One press of the thumb must open the gas and fire the igniter. Datum: grip axis at the foot, x back, z up. Heights are for the button fully down; it rises 4 mm.

- Guide: channel 13.2 wide, back wall x 20.5, rim at z 92.8; the barrel in front ends at x 8.8. Its crown, radius 10.7, slopes 15° down to the rear.
- Upper stop: a slot through the barrel's end wall, 2.9 wide, x 7.3 to 8.8, closed at z 106.3.
- Igniter plunger: 4 across at x 15.7, top at z 100.5, inside a 5.6 mm spring that pushes the button up. Igniter body: 6 square, top at z 90.
- Gas lever: press its tail at x 9.2, z 74.65.
- Lock: a fixed shelf, on the left only and from 3.9 mm off the middle outward, top at z 84, reaches x 12.2. With the button up, a bolt slides over it to x 11.8, its top at z 88.05, and must block the button.

Thumb load 60 N. 200,000 a year.

The thumb's load should go straight into the plunger, so under the cap I put a solid pad, 6.8 mm across at z 100.5, which also seats the spring. The rest only guides and reaches, and can be a thin ABS moulding, parted under the cap.

A hollow shank with 1.3 mm walls reaches 18 mm down, to z 80, and goes over the igniter. The channel guides 12.8 mm of it when pressed and 8.8 mm when released. Its draft widens the play a side from 0.3 mm at the rim, when pressed, to 0.44 mm at its foot. The cap carries on the barrel's 10.7 mm crown and its slope.

A 2.4 mm spine enters the barrel's slot. Its top is at z 102.3, so it meets the slot's end after 4 mm of rise. A finger, 2.4 mm thick at the top and thinned by its draft to 1.8 mm at the tip, reaches down to the lever at z 74.65.

The front of the shank is cut away up to z 84.3. Pressed, that step clears the shelf by 0.3 mm. Released, it stands at 88.3, just 0.25 mm above the bolt, so a locked button hardly moves.

The model, in CadQuery:

```python
"""Button. A crowned cap on a hollow shank; origin on the grip's axis at the foot, x back, z up."""

import cadquery as cq
from math import cos, radians, sin, tan

DRAFT = 0.6
PLAY = 0.25  # between moulded pieces that slide
TILT = 15
BARREL_R = 10.7
BARREL_END = 8.8
POCKET_R = 4
CHANNEL_X, CHANNEL_Y = 20.5, 6.6  # the button's guide
SHELF_Z = 84
STROKE, IGNITER_STROKE = 4, 3.5  # the button rises clear of the plunger, so that the hammer always latches again
BUTTON_X, CAP_X, CAP_Y, CAP_TOP, CAP_Z = BARREL_END + 0.3, 21.7, 7.8, 105.3, 98
SKIRT_R, SKIRT_Z = 50, 97.3  # the arch under the cap
SPINE_Z, SPINE_T, FINGER_X = 102.3, 2.4, 9.2
IGNITER_X = 15.7
IGNITER_Z = 66
IGNITER_W = 6
IGNITER_L = 38
PLUNGER_TOP = IGNITER_Z + IGNITER_L - IGNITER_STROKE
PIVOT_X = 3.2
PIVOT_Z = 79.6
LEVER_DROP = 2.6
LEVER_TURN = 20
FINGER_Z = PIVOT_Z - LEVER_DROP / cos(radians(LEVER_TURN)) - (FINGER_X - PIVOT_X) * tan(radians(LEVER_TURN))


def plan(front, rear, half, radius):
    corners = [(front, -half), (rear, -half), (rear, half), (front, half), (front, -half)]
    return (
        cq.Sketch()
        .polygon(corners)
        .vertices("<X").fillet(0.5)
        .reset()
        .vertices(">X").fillet(radius)
        .reset()
    )


def crown(inset):
    r = BARREL_R - inset
    top = cq.Plane((BUTTON_X, 0, CAP_TOP), (0, -1, 0), (-cos(radians(TILT)), 0, sin(radians(TILT))))
    return (
        cq.Workplane(top)
        .workplane(offset=-25)
        .moveTo(-r - 0.1, -40)
        .lineTo(r + 0.1, -40)
        .lineTo(r + 0.1, -inset - r)
        .tangentArcPoint((0.1, -inset), relative=False)
        .lineTo(-0.1, -inset)
        .tangentArcPoint((-r - 0.1, -inset - r), relative=False)
        .close()
        .extrude(40)
    )


base = cq.Plane((0, 0, CAP_Z), (1, 0, 0), (0, 0, 1))
down = cq.Plane((0, 0, CAP_Z), (1, 0, 0), (0, 0, -1))
rear, half = CHANNEL_X - PLAY, CHANNEL_Y - PLAY
socket_rear, bottom = IGNITER_X + IGNITER_W / 2 + PLAY, SHELF_Z - STROKE

cap = (
    cq.Workplane(base)
    .placeSketch(plan(BUTTON_X, CAP_X, CAP_Y, POCKET_R))
    .extrude(10, taper=2)
    .intersect(crown(0))
    .faces(">Z").edges().fillet(0.3)
)

arch = (
    cq.Workplane("XZ", origin=(0, 10, 0))
    .moveTo(CAP_X - 2, SKIRT_Z - SKIRT_R)
    .circle(SKIRT_R)
    .extrude(20)
)
skirt = (
    cq.Workplane(down)
    .placeSketch(plan(BUTTON_X, CAP_X, CAP_Y, POCKET_R))
    .extrude(3, taper=DRAFT)
    .cut(arch)
    .faces("%CYLINDER").edges().chamfer(0.3)
)

shank = (
    cq.Workplane(down)
    .placeSketch(plan(BUTTON_X, rear, half, 2.5))
    .extrude(CAP_Z - bottom, taper=DRAFT)
)

plunger = cq.Workplane("XY", origin=(IGNITER_X, 0, PLUNGER_TOP)).circle(3.4).extrude(5)
socket = (
    cq.Workplane("XY", origin=(0, 0, bottom))
    .placeSketch(plan(BUTTON_X + 1.3, socket_rear, half - 1.3, 1.4))
    .extrude(25, taper=DRAFT)
    .intersect(crown(1.8))
    .cut(plunger)
)

# The lock's bolt slides under this step
step = (
    cq.Workplane("XZ", origin=(0, 8, 0))
    .polyline([(8, 78), (12.6, 78), (12.5, SHELF_Z + 0.3), (8, SHELF_Z + 0.3)])
    .close()
    .extrude(16)
)

spine = (
    cq.Workplane(base)
    .polyline([(7.2, -SPINE_T / 2), (10, -SPINE_T / 2), (10, SPINE_T / 2), (7.2, SPINE_T / 2)])
    .close()
    .extrude(SPINE_Z - CAP_Z, taper=1)
)

# presses the gas lever
tip = SPINE_T / 2 - (CAP_TOP - FINGER_Z) * tan(radians(DRAFT))
wedge = (
    cq.Workplane("YZ")
    .polyline([(-tip, FINGER_Z), (tip, FINGER_Z), (SPINE_T / 2, CAP_TOP), (-SPINE_T / 2, CAP_TOP)])
    .close()
    .extrude(20)
)
finger = (
    cq.Workplane("XZ", origin=(0, SPINE_T, 0))
    .polyline([
        (9.5, CAP_TOP - 1.8),
        (12.4, CAP_TOP - 1.8),
        (12.1, FINGER_Z),
        (FINGER_X, FINGER_Z),
        (8.6, CAP_Z + 1),
    ])
    .close()
    .extrude(2 * SPINE_T)
    .intersect(wedge)
)

result = cap.union(skirt).union(shank).cut(socket).cut(step).union(spine).union(finger)
```
